- Purpose: an arm that holds a crossbar with two suction cups out from a pick head's body, at a distance set by hand for each sheet format.
- Datum: the midpoint between two M4 threads in the body's lower face, 14 mm apart across the arm. The body supports the arm for 4.5 mm beyond them. Another plate begins 6 mm behind them.
- Crossbar: 18 mm wide, 5 mm thick, under the arm. It has two M4 threads on 12 mm centres across the arm, and M4 x 12 screws come from above with spring washers 9 mm in diameter and 1 mm thick.
- Setting: the bar's centre anywhere from 13 to 58 mm out.
- Load: the two cups can pull with 18 N together.
- The arm travels with the lift, so mass counts. Yearly number: 200.

The bar has to slide and stay square. Each of its two screws gets its own slot. They are 4.5 mm wide with 48 mm of travel, and reach from 10.5 to 58.5 mm out. A single wide slot would take away the strip between them, which carries the inner side of each washer and is half of the metal left beside the slots. The slots alone don't keep the bar square: with 0.25 mm of play on each side of the screws, it can turn by about 17° while they are loose. So it is set with a try square against the arm's long edge, and the tightened screws hold it there.

The washers span 12 + 9 = 21 mm, so the arm is 24 mm wide. It is 74 mm long and starts 5.5 mm behind the root screws, just clear of the plate there.

At 5 mm thick, a 12 mm screw with its washer has 6 mm left and passes right through the bar's thread. Strength is not the limit: 18 N at about 48 mm from the slots' inner ends, on the 15 mm of width left there, gives 14 MPa.

I mill it from 6061-T6 plate and anodise it. The two slots also take out weight.

The model, in FreeCAD:

```python
"""Fixed wing: the arm.

x runs outward from the arm's inner end, which lies 5.5 mm behind the datum, and z runs down from the body's lower face.
"""

import FreeCAD as App
import Part
from FreeCAD import Vector

CLEAR = {2: 2.4, 3: 3.4, 4: 4.5, 5: 5.5}
WING_L, WING_W, WING_R = 74, 24, 2
WING_T = 5  # lets a 12 mm screw with its washer pass right through the bar's thread
WING_SLOT_W, WING_SLOT_TRAVEL, WING_SLOT_PITCH = 4.5, 48, 12
FIXED_SLOT_MID = 40
ROOT_HOLE = 5.5
ROOT_PITCH = 14
SLOT_ZS = (WING_SLOT_PITCH / 2, -WING_SLOT_PITCH / 2)
ROOT_ZS = (ROOT_PITCH / 2, -ROOT_PITCH / 2)
FIXED_ROOT_HOLES = [(ROOT_HOLE, z) for z in ROOT_ZS]


def slot(x, y):
    r = WING_SLOT_W / 2
    x0, x1 = x - WING_SLOT_TRAVEL / 2, x + WING_SLOT_TRAVEL / 2
    outline = Part.Wire([
        Part.LineSegment(Vector(x0, y - r, 0), Vector(x1, y - r, 0)).toShape(),
        Part.Arc(Vector(x1, y - r, 0), Vector(x1 + r, y, 0), Vector(x1, y + r, 0)).toShape(),
        Part.LineSegment(Vector(x1, y + r, 0), Vector(x0, y + r, 0)).toShape(),
        Part.Arc(Vector(x0, y + r, 0), Vector(x0 - r, y, 0), Vector(x0, y - r, 0)).toShape(),
    ])
    return Part.Face(outline).extrude(Vector(0, 0, WING_T))


def wing_blank(way, slot_mid):
    blank = Part.makeBox(WING_L, WING_W, WING_T, Vector((way - 1) * WING_L / 2, -WING_W / 2, 0))
    corners = [e for e in blank.Edges if e.BoundBox.ZLength > WING_T / 2]
    blank = blank.makeFillet(WING_R, corners)
    return blank.cut([slot(way * slot_mid, y) for y in SLOT_ZS])


wing = wing_blank(1, FIXED_SLOT_MID)
wing = wing.cut([Part.makeCylinder(CLEAR[4] / 2, WING_T, Vector(x, y, 0)) for x, y in FIXED_ROOT_HOLES])

result = wing
Part.show(result)
```
